A vehicle's battery slides in sideways through its chassis. A flat, removable panel closes the opening at each end of the battery. One part on the inside of each panel keeps the battery from knocking and keeps splashes out.

The opening is 120 mm wide, between two upright bars 15 mm thick, and 251 mm high, between floor and cover. The panel lies on the bars' outer faces. The battery stands on the floor in the middle of the opening, 118 mm wide and 180 mm high, with its upright edges rounded by 10 mm, and its end stops 4 mm short of the panel. It weighs 9.5 kg; allow three times its weight sideways on rough ground. The part comes off with the panel at each battery change. Fifty a year.

Two jobs fall to one soft block: to press on the battery's end, and to seal the opening's edges. It is a plain rectangle of soft closed-cell EPDM foam, laser cut from sheet and glued to the panel so that it comes off with it. Open cells would soak up the splashes and pass them on.

At 6 mm thick it is squeezed to the 4 mm that the battery leaves, by a third. The battery is then held between two such pads without play, whatever its length varies by within that squeeze. Three times its weight, 280 N, spreads over the flat of its end, 98 × 180 mm, which is 16 kPa, or 23 at the end with the pull bar's 90 × 60 mm pocket. Soft closed-cell foam takes 14 to 35 kPa to be squeezed by a quarter, here 1.5 mm. As one pad yields and the other eases, even the softest lets the battery shift by only about 1 mm, less than the 2 mm of squeeze, so neither pad comes loose from it.

The pad is 122 × 253 mm, 1 mm larger than the opening on every side. It has to be pressed in between the bars, floor and cover, and so plugs the opening all round, above the battery too. Glued all over, its sides would be caught between the panel and the bars. Nor can they be tucked in as the panel closes: it sinks between the chassis' side plates, which stand 10 mm out from the bars, before the 6 mm pad reaches the bars. So the pad is glued only by a strip 20 mm high along its top, which ends 10 mm short of its sides. With the panel's top edge set under the cover and its lower end held out, the pad is pressed into the opening by hand, and the panel is then swung down over it. The corners are rounded by 1 mm.

CAD program (CadQuery, mm):

```python
"""Battery pad. Foam inside a bay panel: it plugs the opening, and the battery squeezes it by a third."""

import cadquery as cq

BATTERY_PAD = (122, 253, 6)

size = BATTERY_PAD[:2]
t = BATTERY_PAD[2]
radius = 1

result = (
    cq.Workplane("XY")
    .rect(*size)
    .extrude(t)
    .edges("|Z")
    .fillet(radius)
)
```
